Please design the pivot for the latch that holds back a breaker's wound-up closing spring.

The latch is a hardened plate, 4 mm thick, with an 8.1 mm hole. It swings about 8° beside the inner face of a steel frame plate, its own middle 2.3 mm from that face. The frame plate is 4 mm thick and has a 6 mm hole for you. There is no second plate to support the pivot's other end.

While the spring is wound, which may be for months, the latch pulls sideways on the pivot with 1.5 kN.

A cam sweeps past 7 mm from the frame plate's inner face, and everything must stay clear of it. The latch must not come off, and the pivot must not work loose under the shocks of closing. Nobody will need to take it out again. 4,000 a year, for indoor switchrooms.

With support on one side only, the weakest place is the neck where the pin enters the frame plate. There 1,500 N × 2.3 mm = 3.5 N·m bends a section of nearly 6 mm, which gives about 165 MPa. Turned 42CrMo4 carries that with a good margin.

The pin never has to come out, so I rivet it. Its 5.97 mm neck goes through the plate, and the end is spun over to a head 8 mm wide and 1 mm high. This draws the 8 mm shoulder hard against the inner face, and no thread can shake loose.

The 8 mm bearing length is 4.5 mm, so the 4 mm latch keeps 0.5 mm of play. An 11 mm collar, 1.5 mm thick and in one piece with the pin, keeps the latch on. The pin stands 6 mm into the mechanism, 1 mm clear of the cam.

The part in build123d (millimetres):

```python
"""Shoulder pin."""

from build123d import *

TIGHT = 0.03  # the neck is so much under its 6 mm hole
FRAME_T = 4
CATCH_PIN_D = 8


def outline(*corners, r=0):
    """A polygon through (u, v) or (u, v, radius) corners; r rounds those that name no radius."""
    face = Face(Wire.make_polygon([c[:2] for c in corners]))
    for c in corners:
        if radius := (c[2] if len(c) > 2 else r):
            face = face.fillet_2d(radius, [face.vertices().sort_by_distance((*c[:2], 0))[0]])
    return face


def steps(start, *sections, bore=0.0, lead=0.3):
    """A turned body along z from start, through (diameter, end) sections, with a lead-in at both ends."""
    points, z = [], start
    for d, end in sections:
        points += [(d / 2, z), (d / 2, end)]
        z = end
    if lead:
        (r0, _), (r1, _) = points[0], points[-1]
        points = [(r0 - lead, start), (r0, start + lead), *points[1:-1], (r1, z - lead), (r1 - lead, z)]
    revolve(Plane.XZ * outline((bore / 2, start), *points, (bore / 2, z)), Axis.Z)


RIVET_D, RIVET_HEAD = 6 - TIGHT, (8, 1)
d = CATCH_PIN_D
grip = FRAME_T
end = RIVET_HEAD

head = [(end[0], -grip)] if end[0] > RIVET_D else []
with BuildPart() as pin:
    steps(-grip - end[1], *head, (RIVET_D, 0), (d, 4.5), (d + 3, 6))

result = pin.part
```
